- One length of a 4 m floor track for a robot arm. Four stand end to end, and customers may add more. 160 a year.
- Datum: floor, and the track's centre line.
- Two rails, 28 mm wide, lie at ±208 mm with their undersides 315 mm up, on M8 screws every 80 mm along the whole track, less those that would fall on a joint. One rail needs a straight edge to lie against.
- A 40 mm square rack lies beside that rail, its underside at 279 mm and its back at 193 mm, on M8 screws in line with the rail's.
- Inside runs a drag chain 150 mm wide, centred 55 mm to the other side, on a floor at 188 mm.
- Steel plates, 15 mm thick, bridge each joint on both sides, with their backs 231 mm from the centre line: an upper one, 230 x 106 mm, centred 261 mm up, on eight M10 screws, and a lower one, 195 x 100 mm, centred 127 mm up, on four.
- Two end stops for the carriage stand on the chain's floor, in the first and the last section, each on two M10 screws 415 mm from the section's middle and about 162 mm to the chain's side. The chain's fixed end and the angle for the cable sockets each take two M8 screws, 90 mm apart and 25 mm from a joint.
- It stands on M16 levelling feet. The strip of floor may be 850 mm wide over their shoes, which reach 99 mm beyond the studs.
- Load: up to 5 kN from each of four carriage blocks, anywhere.
- Wet mortar and nightly hosing. One lift may weigh 300 kg.

Four to a machine, all alike and needing stiffness, point to one pattern: grey iron, sand-cast, 1,000 mm long, with walls of about 14 mm. One degree of draft lets the pattern out.

Only seats, side pads and ends are milled. The rail seat keeps a shoulder at 222 mm for the guiding rail, and the rack's seat ends in a wall at 193 mm, so that both are located by one clamping.

An 80 mm pitch goes 12.5 times into 1,000, so the screw pattern shifts by half a pitch from one section to the next. Threads every 40 mm make every section fit every place. At every second joint a screw's place falls on the joint itself and stays empty, which leaves 160 mm between the screws beside it.

Only the side walls butt, from 138 mm outward, which leaves less to mill flat. Two 12 mm dowels at each end line up neighbours. The M16 feet stand at ±272 mm, on 27 mm thick lugs with gussets. Windows in the floor let water and mortar out.

CAD program (build123d, mm):

```python
"""Bed section."""

import functools
import math
from collections import namedtuple
from build123d import *

PITCH = {3: 0.5, 4: 0.7, 5: 0.8, 6: 1, 8: 1.25, 10: 1.5, 12: 1.75, 16: 2, 20: 2.5}
CLEAR = {3: 3.4, 4: 4.5, 5: 5.5, 6: 6.6, 8: 9, 10: 11, 12: 13.5, 16: 17.5, 20: 22}
STOCK = 3
LEAD_IN = 0.5
DOWEL = (12, 24)
BED_L = 1000
BED_HALF_W = 226
BED_TOP = 315
BED_SOLE = 55
BED_FLOOR = 188
FLOOR_T = 14
BED_WALL, END_FRAME, LEDGE_Y, RAIL_SEAT_Y, ARCH_HALF, ARCH_TOP = 14, 60, 158, 191, 183, 160  # wall and underside
BAYS = [(-440, -146), (-130, 130), (146, 440)]  # between the ribs
PAD_Y, PAD_L, BUTT_Y, BED_BLEND = 231, 128, 136, 25
BED_DOWELS = [(-211, 195), (211, 195)]  # in the butting ends
FOOT_X, FOOT_Y, FOOT_W, FOOT_OUT, FOOT_TOP, GUSSET_T = 295, 272, 166, 305, 82, 16
UPPER_SPLICE_Z = 261
LOWER_SPLICE_Z = 127
UPPER_SPLICE_HOLES = [(x, z) for x in (-80, -25, 25, 80) for z in (-21, 21)]
LOWER_SPLICE_HOLES = [(x, z) for x in (-50, 50) for z in (-26, 26)]
RAIL_Y = 208
RAIL_W = 28
RAIL_PITCH = 80
MODULE = 4
RACK_SIDE = 40
RACK_Z = 279
RACK_HOLE_Y = 179
RACK_Y = 157  # pitch line; the rack's back lies on a milled wall, 1 clear of the rail
STOP_X = 415
STOP_Y = -162
STOP_BLOCK = (60, 50, 110)
STOP_HOLES = (-12, 12)
CHAIN_Y = -55
CHAIN_ANCHOR = 1965
CHAIN_HOLES = [(60, -45), (60, 45)]  # from the end pin


def polar(radius, angle):
    return radius * math.cos(math.radians(angle)), radius * math.sin(math.radians(angle))


def shifted(spots, u, v):
    return [(a + u, b + v) for a, b in spots]


def tangents(circles):
    """Start, middle and end of the arc that a band makes on each circle (x, y, r), counter-clockwise."""
    normals = [math.degrees(math.atan2(b[1] - a[1], b[0] - a[0]) - math.acos((a[2] - b[2]) / math.dist(a[:2], b[:2]))) for a, b in zip(circles, circles[1:] + circles[:1])]
    return [shifted([polar(r, normals[k - 1] + (normals[k] - normals[k - 1]) % 360 * f) for f in (0, 0.5, 1)], x, y) for k, (x, y, r) in enumerate(circles)]


def hull(circles, inset=0):
    arcs = tangents([(x, y, r - inset) for x, y, r in circles])
    return Face(Wire([e for k, arc in enumerate(arcs) for e in (Edge.make_line(arcs[k - 1][2], arc[0]), Edge.make_three_point_arc(*arc))]))


def outline(corners, radius=0):
    """A polygon, with its corners rounded."""
    area = sum(a[0] * b[1] - b[0] * a[1] for a, b in zip(corners, corners[1:] + corners[:1]))
    face = Face(Wire.make_polygon(corners if area > 0 else corners[::-1]))
    return face.fillet_2d(radius, face.vertices()) if radius else face


def span(u0, u1, v0, v1, radius=0):
    return outline([(u0, v0), (u1, v0), (u1, v1), (u0, v1)], radius)


def panel(width, height, radius=0):
    return span(-width / 2, width / 2, -height / 2, height / 2, radius)


def disc(d, u=0, v=0):
    return Pos(u, v) * Face(Wire.make_circle(d / 2))


def oblong(width, length):
    """Round-ended, along y."""
    return hull([(0, s * (length - width) / 2, width / 2) for s in (-1, 1)])


def prism(face, z0, z1, plane=Plane.XY, mode=Mode.ADD, taper=0):
    """Extrudes a sketch from z0 to z1 along the plane's normal."""
    return extrude(plane.offset(z0) * face, amount=abs(z1 - z0), dir=plane.z_dir * math.copysign(1, z1 - z0), taper=taper, mode=mode)


def tube(bore, d, z0, z1):
    return [(bore / 2, z0), (d / 2, z0), (d / 2, z1), (bore / 2, z1)]


Cut = namedtuple("Cut", "name kind places d depth over pitch", defaults=[0])


def at(side, level, spots=((0, 0),)):
    """Places on the face that looks toward side ("+Z", "-Y", ...); a spot gives the other two coordinates, in order."""
    k = "XYZ".index(side[1])
    normal = [int(side[0] + "1") * (i == k) for i in range(3)]
    return [Plane((*spot[:k], level, *spot[k:]), x_dir=(0, 1, 0) if k == 0 else (1, 0, 0), z_dir=normal).location for spot in spots]


def faced(name, places, size, over=STOCK + 1):
    """Clears a circle or a (width, height) rectangle down to the face."""
    return Cut(name, "face", places, size, 0, over)


def reamed(name, places, d, depth):
    return Cut(name, "ream", places, d, depth, 0)


def drilled(name, places, d, depth, over=0):
    return Cut(name, "drill", places, d, depth, over)


def tapped(name, places, m, depth, through=False, over=0, pitch=None):
    return Cut(name, "tap through" if through else "tap", places, m, depth, over, pitch or PITCH[m])


def cutter(cut):
    """What one feature takes away."""
    if cut.kind == "face" and isinstance(cut.d, tuple):
        return Solid.extrude(panel(*cut.d, 10), (0, 0, cut.over))
    if cut.kind == "keyseat":
        return Solid.extrude(Pos(0, 0, -cut.depth) * oblong(*cut.d), (0, 0, cut.depth + cut.over))
    if cut.kind == "spigot":
        r, far, h = cut.d[0] / 2, cut.d[1] / 2, cut.over
        profile = [(r, 0), (far, 0), (far, h), (r - LEAD_IN, h), (r, h - LEAD_IN)]
    elif cut.kind == "seat":
        profile = [(0, -cut.depth), (cut.d / 2, -cut.depth), (cut.d / 2, -LEAD_IN), (cut.d / 2 + LEAD_IN, 0), (0, 0)]
    elif cut.kind in ("tap", "ream"):
        core, full, deep = (cut.d - cut.pitch) / 2, *((cut.depth, cut.depth + 2 * cut.pitch) if cut.pitch else [cut.depth + 1] * 2)
        profile = list(dict.fromkeys([(0, -deep - core * math.tan(math.radians(20))), (core, -deep), (core, -full), (cut.d / 2, -full), (cut.d / 2, cut.over), (0, cut.over)]))
    else:
        profile = tube(0, cut.d, -cut.depth, cut.over)
    return Solid.revolve(Plane.XZ * outline(profile), 360, Axis.Z)


def machine(cuts):
    for cut in cuts:
        tool = cutter(cut)
        add([place * tool for place in cut.places], mode=Mode.SUBTRACT, clean=False)


def near_ends(holes, z):
    return [(x - math.copysign(BED_L / 2, x), z + dz) for x, dz in holes]


BED_HOLE_XS = [RAIL_PITCH / 2 * k - BED_L / 2 for k in range(1, 25)]  # at half pitch, so that a section fits anywhere in the row
FEET = [(s * FOOT_X, t * FOOT_Y) for s in (-1, 1) for t in (-1, 1)]
SPLICE_TAPS = near_ends(UPPER_SPLICE_HOLES, UPPER_SPLICE_Z) + near_ends(LOWER_SPLICE_HOLES, LOWER_SPLICE_Z)
BED_MID = (BED_TOP + BED_SOLE) / 2
BED_CUTS = [
    faced("rail seats", at("+Z", BED_TOP, [(0, -RAIL_Y - 4), (0, RAIL_Y + RAIL_W / 2 - 28)]), (BED_L + 30, 56)),  # a shoulder stays behind the far rail, and the near rail is set to that one
    faced("rack seat", at("+Z", RACK_Z, [(0, RACK_Y + RACK_SIDE - MODULE - 22)]), (BED_L + 30, 44), BED_TOP - RACK_Z),
    tapped("rail screws", at("+Z", BED_TOP, [(x, y) for y in (-RAIL_Y, RAIL_Y) for x in BED_HOLE_XS]), 8, 18),
    tapped("rack screws", at("+Z", RACK_Z, [(x, RACK_HOLE_Y) for x in BED_HOLE_XS]), 8, 15),
    drilled("feet", at("-Z", BED_SOLE, FEET), CLEAR[16], FOOT_TOP - BED_SOLE),
    reamed("dowels", at("-X", -BED_L / 2, BED_DOWELS) + at("+X", BED_L / 2, BED_DOWELS), DOWEL[0], DOWEL[1] / 2 + 1),
    tapped("end stops", at("-Z", BED_FLOOR - 24, [(s * STOP_X, STOP_Y + y) for s in (-1, 1) for y in STOP_HOLES]), 10, 24, through=True),
    tapped("chain anchor", at("-Z", BED_FLOOR - 24, shifted(CHAIN_HOLES, CHAIN_ANCHOR - 2.5 * BED_L, CHAIN_Y)), 8, 24, through=True),
    *[cut for side, y in (("-Y", -PAD_Y), ("+Y", PAD_Y)) for cut in (
        faced("splice pads", at(side, y, [(s * (BED_L / 2 - 40), BED_MID) for s in (-1, 1)]), (162, 290), 7),
        faced("ends of the walls", at(side, math.copysign(BUTT_Y, y), [(s * (BED_L / 2 + 11), BED_MID) for s in (-1, 1)]), (22, 290), PAD_Y - BUTT_Y),
        tapped("splice screws", at(side, y, SPLICE_TAPS), 10, 19))]]


@functools.cache
def bed_shell():
    top = BED_TOP + STOCK
    lean = (top - BED_SOLE) * math.tan(math.radians(1))
    end = BED_L / 2 + STOCK + 1 + lean
    with BuildPart() as shell:
        with BuildSketch(Plane.XY.offset(BED_SOLE)):
            Rectangle(2 * end, 2 * (BED_HALF_W + lean))
            with GridLocations(2 * end - PAD_L, 1, 2, 1):
                Rectangle(PAD_L, 2 * (PAD_Y + 2 + lean))
        extrude(amount=top - BED_SOLE, taper=1)
        for x in (-FOOT_X, FOOT_X):
            prism(Pos(x, 0) * panel(FOOT_W, 2 * FOOT_OUT, 5), BED_SOLE, FOOT_TOP, taper=2)
            for side in (-1, 1):  # gussets
                middle = x + side * (FOOT_W - GUSSET_T - 4) / 2
                loft([Pos(middle, 0, FOOT_TOP - 2) * panel(GUSSET_T, 2 * FOOT_OUT - 4, 4), Pos(middle, 0, ARCH_TOP + 4) * panel(GUSSET_T - 4, 2 * BED_HALF_W - 4, 4)])
    return shell.part


@functools.cache
def bed_cores():
    wall, far, under = BED_HALF_W + 1 - BED_WALL, BED_L / 2 + 60, BED_FLOOR - FLOOR_T
    with BuildPart() as core:
        trough = [(-RAIL_SEAT_Y, BED_TOP + 30), (-RAIL_SEAT_Y, BED_FLOOR), (LEDGE_Y - 14, BED_FLOOR), (LEDGE_Y, BED_FLOOR + 14), (LEDGE_Y, RACK_Z + STOCK), (RAIL_SEAT_Y, RACK_Z + STOCK), (RAIL_SEAT_Y, BED_TOP + 30)]
        prism(outline(trough, 3), -far, far, Plane.YZ)
        for x0, x1 in BAYS:
            prism(span(LEDGE_Y - 20, wall - 8 * (x0 + x1 != 0), BED_FLOOR, RACK_Z - 22, 8), x0, x1, Plane.YZ)  # under the rack's ledge
            prism(span(max(x0, -385) + 15, min(x1, 385) - 15, 30, 140, 15), under - 5, BED_FLOOR + 5)  # drain windows
        for s in (-1, 1):  # only the walls butt
            prism(span(-BUTT_Y - 2, BUTT_Y + 2, 0, BED_TOP + 30), s * (BED_L / 2 - 1.5), s * far, Plane.YZ)
            prism(span(-PAD_Y - 20, PAD_Y + 20, 0, BED_TOP + 30), s * (BED_L / 2 + STOCK), s * far, Plane.YZ)
            blend = Pos(-RAIL_SEAT_Y, BED_FLOOR) * (span(-1, BED_BLEND, -1, BED_BLEND) - disc(2 * BED_BLEND, BED_BLEND, BED_BLEND))
            prism(blend, s * (STOP_X + STOP_BLOCK[0] / 2 + 5), s * (BED_L / 2 + STOCK), Plane.YZ, Mode.SUBTRACT)
        inner = BED_L / 2 - END_FRAME - 45
        prism(span(-wall, -LEDGE_Y, BED_FLOOR, BED_TOP - 28, 8), -inner, inner, Plane.YZ)
        prism(span(-RAIL_SEAT_Y - 6, RAIL_SEAT_Y + 6, 0, BED_FLOOR - 24, 12), -far, far, Plane.YZ)  # underside
        prism(span(-wall - 2, wall + 2, 0, under, 8), -inner, inner, Plane.YZ)
        prism(outline([(-ARCH_HALF - 32, 0), (ARCH_HALF + 32, 0), (ARCH_HALF, ARCH_TOP), (-ARCH_HALF, ARCH_TOP)], 10), -FOOT_OUT, FOOT_OUT, Plane.XZ)
    return [core.part]


shell = bed_shell()
cores = bed_cores()
cuts = BED_CUTS

# Ribs and bosses meet their walls without the pattern's fillets
with BuildPart() as casting:
    add(shell)
    for core in cores:
        add(core, mode=Mode.SUBTRACT)
    machine(cuts)

result = casting.part
```
